This part carries both axles of a push-along toy engine. The datum is the front axle's centre; distances run rearward and up.

- Axles: 4 mm steel, at 0 and 43.5 mm, parallel and free-turning.
- Wheel backs are 28.2 mm apart, with a loose 0.8 mm washer inside each wheel. Some end play must remain in damp rooms.
- The top glues to the body 8 mm up. Rails lie 10.5 mm down.
- Two countersunk 3 x 40 mm screws, at 13 and 49.5 mm, must bite at least 12 mm into wood that starts 19.5 mm up.
- The rear coupling pivots at 65.5 mm, under the body. Its 12 mm wide boss tapers to 4 mm wide, 23 mm out; its tail reaches 9.5 mm forward. It swings 18 degrees each way. Its 9 mm washer and screw head hang 4.9 mm below the body and need access from below.
- Nothing may pass 75.5 mm.
- Load: 41 N on one axle.
- 500 a year.

Bare beech can be the bearing here: 41 N over 4 x 26 mm is only 0.4 MPa. So the part is one sawn block, 83 x 26 x 12.5 mm, with the grain lengthwise and the growth rings upright, as seen on its ends.

The width comes from the wheels: 28.2 - 2 x 0.8 - 26 leaves 0.6 mm of end play. A damp room can add 6 % of moisture to the wood. Beech then swells about 1.2 % across its rings, so the width grows 0.31 mm and 0.29 mm of play remains. Along the rings it swells about 2.4 %, or 0.62 mm, which would jam the wheels; hence the upright rings.

Both 4.3 mm axle bores are drilled from one side in one holding, to keep them parallel. The block reaches 4.5 mm below the axles, so 2.35 mm of wood closes each bore and the rails stay 6 mm away. At this height the screws bite 16 mm.

A routed pocket in the top, 22 x 15 x 4 mm and open to the rear, houses the coupling. Its mouth stops the swing at about 18 degrees. The screw head hangs lower than the pocket, into a 10 mm hole that also passes the washer.

The model, in CadQuery:

```python
"""Frame. x runs rearward and z up from the middle of the block's lower front edge,
which lies 7.5 mm ahead of the front axle's centre and 4.5 mm below it.
The constants ending in _X, _XS and _Z count from the front edge of the engine's footplate and from the floor.
"""

import cadquery as cq

FLANGE_D = 24
AXLE_XS, AXLE_Z = (37.5, 81), FLANGE_D / 2
BEARING_D = 4.3
PLATE_L = 113
PLATE_Z = 27.5
BEAM_L, BEAM_T = 20, 7.5
BEAM_Z = PLATE_Z - BEAM_T
REAR_BEAM_X = PLATE_L - BEAM_L / 2
FRAME_X, FRAME_W, FRAME_H = 30, 26, 12.5  # front end and width
FRAME_L, FRAME_Z = PLATE_L - FRAME_X, BEAM_Z - FRAME_H
POCKET_L, POCKET_W, POCKET_DEPTH = 22, 15, 4  # room for the rear coupling
ACCESS_D = 10  # passes the rear coupling's screw and washer
DOME_X = 50.5
BODY_SCREW_XS = (DOME_X, 87)
BODY_HEAD_D = 6
BODY_CLEAR = 3.5

frame = (
    cq.Workplane("XY")
    .box(FRAME_L, FRAME_W, FRAME_H, centered=(False, True, False))
    .faces("<Y")
    .workplane(origin=(0, 0, 0))
    .pushPoints([(x - FRAME_X, AXLE_Z - FRAME_Z) for x in AXLE_XS])
    .hole(BEARING_D)
    .faces("<Z")
    .workplane(origin=(0, 0, 0))
    .pushPoints([(x - FRAME_X, 0) for x in BODY_SCREW_XS])
    .cskHole(BODY_CLEAR, BODY_HEAD_D, 90)
    .faces(">Z")
    .workplane(origin=(FRAME_L, 0, 0))
    .slot2D(2 * POCKET_L, POCKET_W)
    .cutBlind(-POCKET_DEPTH)
    .faces(">Z")
    .workplane(origin=(REAR_BEAM_X - FRAME_X, 0, 0))
    .hole(ACCESS_D)
)

result = frame
```
